Four arms of a quadcopter frame meet between two flat plates. Their screws have clearance, so something in the middle must fix where the roots sit. That is this part's job; the roots will be shaped to suit it.

Datum: frame centre, nose toward -y, mm.

- The arms are 6 thick and alone must take the plates' clamping force.
- Each arm must slide straight out while the rest stays: the front pair 13° ahead of the cross axis, the rear pair 51.5° behind it.
- Lower plate: 2.5 thick, M3 screw from below at (0, 0), its tip 5.5 above the plate.
- Both plates have 2.6 holes at (0, ±8) and must be located by them.
- Keep clear of 6 mm screw heads at (±10, ±10) and (±15.25, ±15.25).
- Stay within 36 × 26.
- Needed: 1,500 a year, the first lot from sheet in store, for fitting only.

A cross gives each arm root its own quadrant, with one face to stop it inward and one sideways. Every quadrant opens outward, so any arm can leave alone. The cross measures 32 × 22 mm with limbs 6 mm wide, which keeps it well clear of the screw heads.

It is 5 mm thick against the arms' 6 mm, so the plates cannot clamp on it.

The outline is routed from phenolic laminate in store; a flying lot runs the same program on carbon/epoxy. Laminate holds a small thread poorly, so the centre is a 4.2 mm hole for an M3 press nut. Its flange sits in a 0.4 mm counterbore on top and stays below the upper plate.

Two 2.5 mm dowels locate the plates. Their holes are reamed to 2.48 mm, so the dowels are tight here and loose in the plates, and cannot drop out through them. About 1.8 mm of laminate remains on each side of a dowel.

CAD program (FreeCAD, mm):

```python
"""Keystone. Screwed down on the bottom plate. It is thinner than the arms, so that the plates clamp these alone."""

import math
import FreeCAD as App
import Part
from FreeCAD import Vector

KEYSTONE_T = 5
EDGE_BREAK = 0.3
KEY_HALF = 3
KEY_X = 16
KEY_Y = 11
KEY_R = 1.6
DOWEL_Y = 8
DOWEL_D = 2.5
DOWEL_GRIP = 0.02
ARM_NUT_FLANGE = 5.6
ARM_NUT_HOLE = 4.2
ARM_NUT_SINK = 0.4
SEAT_PLAY = 0.2


def rounded_corner(before, corner, after):
    """Where a corner's arc begins, its middle and where it ends."""
    at, radius = Vector(corner[0], corner[1], 0), corner[2]
    back, on = [(Vector(p[0], p[1], 0) - at).normalize() for p in (before, after)]
    half = back.getAngle(on) / 2
    reach = radius / math.tan(half)
    middle = (back + on).normalize() * (radius / math.sin(half) - radius)
    return [at + back * reach, at + middle, at + on * reach]


def outline(corners):
    """A closed outline through corners (x, y, radius)."""
    bends = [rounded_corner(corners[k - 2], corners[k - 1], corners[k]) for k in range(len(corners))]
    edges = []
    for bend, following in zip(bends, bends[1:] + bends[:1]):
        edges.append(Part.Arc(*bend).toShape())
        edges.append(Part.LineSegment(bend[-1], following[0]).toShape())
    return Part.Face(Part.Wire(edges))


def flip_x(corners):
    return [(-x, *rest) for x, *rest in reversed(corners)]


def flip_y(corners):
    return [(x, -y, *rest) for x, y, *rest in reversed(corners)]


def both_halves(right):
    return right + flip_x(right)


KEY_SCREW, DOWELS = (0, 0), [(0, -DOWEL_Y), (0, DOWEL_Y)]

quarter = [(KEY_X, KEY_HALF, KEY_R + 0.2), (KEY_HALF, KEY_HALF, KEY_R), (KEY_HALF, KEY_Y, KEY_R)]
keystone = outline(both_halves(flip_y(quarter) + quarter)).extrude(Vector(0, 0, KEYSTONE_T))
top_edges = [e for e in keystone.Edges if e.CenterOfMass.z > KEYSTONE_T - 0.01]
keystone = keystone.makeChamfer(EDGE_BREAK, top_edges)

keystone = keystone.cut(Part.makeCylinder(ARM_NUT_HOLE / 2, KEYSTONE_T, Vector(*KEY_SCREW, 0)))
keystone = keystone.cut(
    Part.makeCylinder((ARM_NUT_FLANGE + SEAT_PLAY) / 2, ARM_NUT_SINK, Vector(*KEY_SCREW, KEYSTONE_T - ARM_NUT_SINK))
)

sink_r = DOWEL_D / 2 + EDGE_BREAK
for x, y in DOWELS:
    keystone = keystone.cut(Part.makeCylinder((DOWEL_D - DOWEL_GRIP) / 2, KEYSTONE_T, Vector(x, y, 0)))
    # 90 degree countersink
    keystone = keystone.cut(Part.makeCone(sink_r, 0, sink_r, Vector(x, y, KEYSTONE_T), Vector(0, 0, -1)))

result = keystone
Part.show(result)
```
